This bracket joins a robot's horizontal arm to the ball block of its vertical rail, through a 54 mm wide slot in the column's front. From the centre of the block's front face (34 mm wide, M4 threads on a 26 mm square, left flank its datum), the slot's edges lie 1 to 3 mm forward; the arm's rear face is 16 mm forward, its underside 10.5 mm up and M5 screws 23.5 mm up at 0 and ±36 mm; its cover's M3 screws enter downward at ±42 mm, 12 mm forward and 33.5 mm up; a belt holder seats 8 mm forward on M3 screws 21 mm right and ±6 mm high; and an energy chain ends 25 mm left, its M3 screws 10 mm back and 3.5 and 11.5 mm down. The arm weighs about 31 N, a plate adds 2.5 N 666 mm forward; 150 a year.

Any tilt here is multiplied along the arm, so faces, not screws, set it square. It is milled from 6061 aluminium and anodised. The plate alone adds 2.5 N × 666 mm = 1.7 N m to the arm's own moment.

- **To the block:** a pad 8 mm thick reaches back through the slot, with 3 mm to spare at its left edge. A lip 4 mm deep bears on the block's datum flank, so play in the 4.5 mm screw holes cannot turn the arm.
- **To the arm:** the front plate is 8 mm thick, which gives the M5 screws 8 mm of thread. Two ledges, 3 mm deep, carry the arm's underside and set it square. The M4 heads are sunk 4.5 mm, so the arm's rear face lies flat over the upper two.
- **Chain:** a 5 mm tab runs back beside the block and takes the chain's end and a cable tie.

The model, in build123d:

```python
"""Carriage. X runs right, Y back and Z up; the centre of the block's front face is at (0, 78, 424.5)."""

from build123d import *

ARM_Z = 435
RAIL_Z = 424.5
BLOCK_Y = 78
CLAMP_X = 21
CLAMP_Z = RAIL_Z
WEIGHT_CLAMP_Z = 416.5
CHAIN_Y = 88
CHAIN_Z = 425
CHAIN_HOLES = [(CHAIN_Y, CHAIN_Z - 4), (CHAIN_Y, CHAIN_Z - 12)]
TIE_Z = 433
FRAME_X = -62
FRAME_H = 21
ARM_HOLES = [(y, 13) for y in (-36, 0, 36)]
TOP_HOLES = [(-66, -42), (-66, 42)]
CUT = Mode.SUBTRACT
FACING = {"+Z": Rot(0, 0, 0), "-Z": Rot(180, 0, 0), "+X": Rot(0, 90, 0), "-X": Rot(0, -90, 0), "+Y": Rot(-90, 0, 0), "-Y": Rot(90, 0, 0)}


def square(pitch, x=0, y=0):
    return [(x + i * pitch / 2, y + j * pitch / 2) for i in (-1, 1) for j in (-1, 1)]


def at(points, height, way="+Z"):
    """Places that face one way; points are (x, y), (y, z) or (x, z) across it."""
    return [Pos({"Z": (u, v, height), "X": (height, u, v), "Y": (u, height, v)}[way[1]]) * FACING[way] for u, v in points]


BLOCK_HOLES = square(26, 0, RAIL_Z)
CLAMP_HOLES, WEIGHT_HOLES = ([(CLAMP_X, z - 6), (CLAMP_X, z + 6)] for z in (CLAMP_Z, WEIGHT_CLAMP_Z))


def block(x0, x1, y0, y1, z0, z1, mode=Mode.ADD):
    with Locations(((x0 + x1) / 2, (y0 + y1) / 2, (z0 + z1) / 2)):
        Box(abs(x1 - x0), abs(y1 - y0), abs(z1 - z0), mode=mode)


def patch(x0, x1, y0, y1, r=0, mode=Mode.ADD):
    with Locations(((x0 + x1) / 2, (y0 + y1) / 2)):
        RectangleRounded(x1 - x0, y1 - y0, r, mode=mode) if r else Rectangle(x1 - x0, y1 - y0, mode=mode)


def posts(points, d, start, end, axis="Z", mode=Mode.ADD):
    with Locations(*at(points, (start + end) / 2, "+" + axis)):
        Cylinder(d / 2, abs(end - start), mode=mode)


def holes(points, d, start, end, axis="Z"):
    posts(points, d, start, end, axis, CUT)


with BuildPart() as carriage:
    with BuildSketch(Plane.XZ.offset(FRAME_X)) as plate:
        patch(-48, 48, ARM_Z - 6, ARM_Z + FRAME_H + 2)
        patch(-26, 26, 404, ARM_Z - 6)
        fillet(plate.vertices().filter_by_position(Axis.Y, 400, 440), 4.5)
    extrude(amount=-8)
    block(-24, 17, 70, BLOCK_Y, 405, 444)
    block(-24, -17, BLOCK_Y, BLOCK_Y + 4, 405, 444)  # bears on the block's datum side
    block(-24, -19, BLOCK_Y, CHAIN_Y + 8, 405, 444)  # carries the chain's moving end
    for side in (-1, 1):  # the arm stands square on these
        block(side * 33, side * 43, -FRAME_X - 3, -FRAME_X, ARM_Z - 6, ARM_Z)
    holes([(CHAIN_Y + side * 4, TIE_Z) for side in (-1, 1)], 3.4, -24, -19, "X")
    holes(CHAIN_HOLES, 3, -24, -19, "X")
    holes(BLOCK_HOLES, 4.5, -FRAME_X, BLOCK_Y, "Y")
    holes(BLOCK_HOLES, 7.6, -FRAME_X, 66.5, "Y")
    holes(CLAMP_HOLES, 3.4, -FRAME_X, 70, "Y")
    holes(CLAMP_HOLES, 6.2, -FRAME_X, 65, "Y")
    holes([(x, ARM_Z + z) for x, z in ARM_HOLES], 5, -FRAME_X, 70, "Y")
    holes([(y, -x) for x, y in TOP_HOLES], 3, 450, 458)
    holes([(y, -x) for x, y in TOP_HOLES], 2.5, 448, 458)

result = carriage.part
```
